- Closes the rear of a vanity cabinet and stops it racking sideways, while letting the plumbing through.
- Datum: centre of the cabinet's rear, z upwards.
- Rear legs: inner faces at x ±559.
- It is fastened to a top rail, z 165 to 240; a floor board's edge, z -240 to -225; and two dividers 15 thick, centred at x ±285.25. All their rear faces lie 6 in front of the wall.
- Glass at z 240.
- Pipes from the wall: x ±150, z -106 to 34.
- Wall screws of 5 mm pass at z 185: 19 places, 25.4 apart, centred.
- Sideways push at the worktop: 200 N.
- Damp wall. 2,000 a year.

A thin sheet is stiff in its own plane, which is all that racking needs. MDF 6 mm thick fills the space in front of the wall. It measures 1,117 x 480, so it drops between the legs with 0.5 to spare on each side.

The cut-out for pipes is 400 x 300 in the centre, 50 wider than the pipes' range on each side. Its corners have a 20 mm radius, since a sharp one would start a crack. Beside it, 717 mm of sheet remain: 200 / (717 x 6) = 0.05 MPa in shear.

Twelve countersunk screws go with the glue: four into the rail, four into the floor and two into each divider. The heads lie flush, so the cabinet can stand against the wall. The 19 wall-screw holes are 5.5 across.

The sheet is sawn and routed, then sealed and painted against damp.

CAD program (OpenSCAD, mm):

```openscad
// Back, lying flat: its outer face lies on z = 0, and the brief's z is y here.

$fn = 96;
EPS = 0.01;

WIDTH = 1200;
HEIGHT = 806;
LEG = 41;
EASY = 0.5; // on each side of what drops in between sawn or solid pieces
BOARD = 15; // MDF of the carcass
BACK_T = 6; // and the back
TOP_RAIL_W = 75;
// cut-out in the back
PIPE_W = 400;
PIPE_H = 300;
PIPE_R = 20;
ANCHORS = 19;
ANCHOR_PITCH = 25.4;
ANCHOR_D = 5.5;
ANCHOR_DROP = 55;
DRAWER_H = 157;
GAP = 3;
CLEAR = [[3.5, 4], [4, 4.5]];
PANEL_SCREW = [3.5, 20];
BACK_SCREWS_X = [-490, -120, 120, 490];
BACK_SCREWS_Z = [-80, 80];
CUP_RIM = 6;
CUP_CLEAR = 6.5;
SIDES = [-1, 1];
IN_X = WIDTH / 2 - LEG;
FRONT_W = (2 * IN_X - 5 * GAP) / 4;
DOOR_H = 3 * DRAWER_H + 2 * GAP;
CASE_H = DOOR_H + GAP;
CASE_Z = HEIGHT - CASE_H;
CASE_MID = HEIGHT - CASE_H / 2;
DIVIDER_X = GAP / 2 + FRONT_W + CUP_CLEAR - CUP_RIM; // its inner face
REAR_Z = HEIGHT - TOP_RAIL_W / 2;
BACK_SCREWS = concat(
    [for (x = BACK_SCREWS_X, z = [CASE_Z + BOARD / 2, REAR_Z]) [x, z]],
    [for (s = SIDES, z = BACK_SCREWS_Z) [s * (DIVIDER_X + BOARD / 2), CASE_MID + z]]
);
ANCHOR_X = [for (k = [0 : ANCHORS - 1]) (k - (ANCHORS - 1) / 2) * ANCHOR_PITCH];
ANCHOR_Z = HEIGHT - ANCHOR_DROP;

// A countersunk clearance hole.
module sunk(screw) {
    r = lookup(screw[0], CLEAR) / 2;
    head_r = screw[0];
    rotate_extrude()
        polygon([
            [0, -BACK_T - EPS],
            [r, -BACK_T - EPS],
            [r, r - head_r],
            [head_r + EPS, EPS],
            [0, EPS]
        ]);
}

module pipe() {
    offset(r = PIPE_R)
        square([PIPE_W - 2 * PIPE_R, PIPE_H - 2 * PIPE_R], center = true);
}

module back() {
    difference() {
        translate([0, 0, -BACK_T])
            linear_extrude(height = BACK_T)
                difference() {
                    square([2 * (IN_X - EASY), CASE_H], center = true);
                    pipe();
                    for (x = ANCHOR_X)
                        translate([x, ANCHOR_Z - CASE_MID])
                            circle(d = ANCHOR_D);
                }
        for (p = BACK_SCREWS)
            translate([p[0], p[1] - CASE_MID, 0])
                sunk(PANEL_SCREW);
    }
}

back();
```
